A tail fin, up to 16 mm thick, stands on the flat deck of a survey submersible, and this piece spreads the load at the rear of its base. The fin has one M4 threaded insert here, opening downward on the centreline. The deck is 88 mm wide and lies on two rails whose inner faces are 29 mm from the centreline; beside each rail, 26 mm out and 0.5 mm behind the insert, it has a 7 mm hole for a strap that goes round the rail. Cross-currents tip the fin with about 1 N m at this end. The fin must lift off without disturbing the deck, in salt water service. Five a year will do.

A fin this narrow would rock on its own base, so the foot is a cross bar, 92 x 21 x 3 mm, laser-cut from 6061-T6. With the straps near its ends and the far edge of the deck as pivot, the lever is about 80 mm, and 1 N m pulls a strap with only 13 N.

Its 7 mm holes stand over the deck's. Each strap comes up through them, runs outward over the foot's end and goes back under the rail. The foot is 2 mm longer than the deck on each side, so the strap bends over the foot and not over the deck's edge.

The M4 screw goes up into the fin from below and is countersunk, since the foot must lie flat on the deck. Its hole is 0.5 mm ahead of the strap holes, as the insert asks. Cutting the straps frees fin and foot together. Tumbling rounds the edges that they bear on.

The part in build123d (millimetres):

```python
"""Rear foot."""

from build123d import *

PLATE_3 = 3
FOOT_W = 92
FEET_Y = ((-125, -79), (-202, -181))
FOOT_TIE_X = 26
FOOT_HOLE_D = 7
FOOT_SINK_D = 9
FIN_SCREWS_Y = (-90, -114, -191)
CLEAR = {2.5: 2.9, 3: 3.4, 4: 4.5, 5: 5.5}


def foot_screws(span):
    return [(0, y - sum(span) / 2) for y in FIN_SCREWS_Y if span[0] < y < span[1]]


span = FEET_Y[1]

with BuildPart() as foot:
    with BuildSketch():
        RectangleRounded(FOOT_W, span[1] - span[0], 1.5)
        with Locations((-FOOT_TIE_X, 0), (FOOT_TIE_X, 0)):
            Circle(FOOT_HOLE_D / 2, mode=Mode.SUBTRACT)
    extrude(amount=PLATE_3)
    with Locations(*[Location((x, y, 0), (180, 0, 0)) for x, y in foot_screws(span)]):
        CounterSinkHole(CLEAR[4] / 2, FOOT_SINK_D / 2, counter_sink_angle=90)

result = foot.part
```
